This is the lower half of a clamp that holds a 0.7 kg motor controller on top of a drone's arm. The arm is a carbon tube, 52 mm outside with a 2 mm wall, which must not be crushed at one spot. Measured from the tube's axis at the controller's middle, the upper half ends 0.5 mm above the axis. It is about 150 mm long and has four 9 mm bosses at 55 mm either way along the tube and 31 mm either side, each with a 2.9 mm pilot from below for a 3.5 x 13 tapping screw with a 6.6 mm head. Nothing sits underneath. Rotor vibration is constant, and spray and wash water run off it. We build 80,000 a year.

The tube's wall is thin, so the strap spreads its grip: a half shell 150 mm long, bored to 52 mm and 2.5 mm thick. Moulded PA6-GF30 is stiff enough, doesn't corrode against carbon and comes out of the tool finished.

A flange 126 x 72 mm and 3 mm thick carries the four screws. Its top lies 0.5 mm below the axis, so 1 mm stays open to the upper half and the screws clamp the tube rather than the two halves. A 13 mm screw then bites 9 mm into its boss.

The shell bulges to 28.5 mm beside screws that stand at 31 mm, so each head gets a 7.6 mm relief cut into it. A 1.5 mm radius joins shell and flange, where the clamping force bends the part. The reliefs cut through it beside the screws, though, where the bending is worst, and leave a sharp corner and only 1.6 mm of the shell's wall. That corner must get a 0.3 mm radius in the mould, which still just clears the 6.6 mm head. Everything draws straight up or down, so the mould needs no slides.

The model, in CadQuery:

```python
"""ESC strap."""

import cadquery as cq

WELL_R = 1.5  # inside corners of mouldings, half their wall
TUBE_D = 52
ESC_STRAP_SCREWS = [(x, y) for x in (-55, 55) for y in (-31, 31)]

envelope = cq.Workplane("XY", origin=(0, 0, -0.5)).rect(150, 100).extrude(-39.5, taper=1)
flange = (
    cq.Workplane("XY", origin=(0, 0, -0.5))
    .placeSketch(cq.Sketch().rect(126, 72).vertices().fillet(6))
    .extrude(-3, taper=1)
)
screw_holes = cq.Workplane("XY").pushPoints(ESC_STRAP_SCREWS).circle(3.9 / 2).extrude(-4)
head_wells = (
    cq.Workplane("XY", origin=(0, 0, -14))
    .pushPoints(ESC_STRAP_SCREWS)
    .circle(7.6 / 2)
    .extrude(10.5, taper=1)
)
cradle = cq.Workplane("YZ").circle(TUBE_D / 2).extrude(100, both=True)

strap = (
    cq.Workplane("YZ")
    .circle((TUBE_D + 5) / 2)
    .extrude(80, both=True)
    .intersect(envelope)
    .union(flange)
    .edges(cq.selectors.BoxSelector((-1, -30, -3.6), (1, 30, -3.4)))
    .fillet(WELL_R)
    .cut(screw_holes)
    .cut(head_wells)
    .cut(cradle)
)

result = strap
```
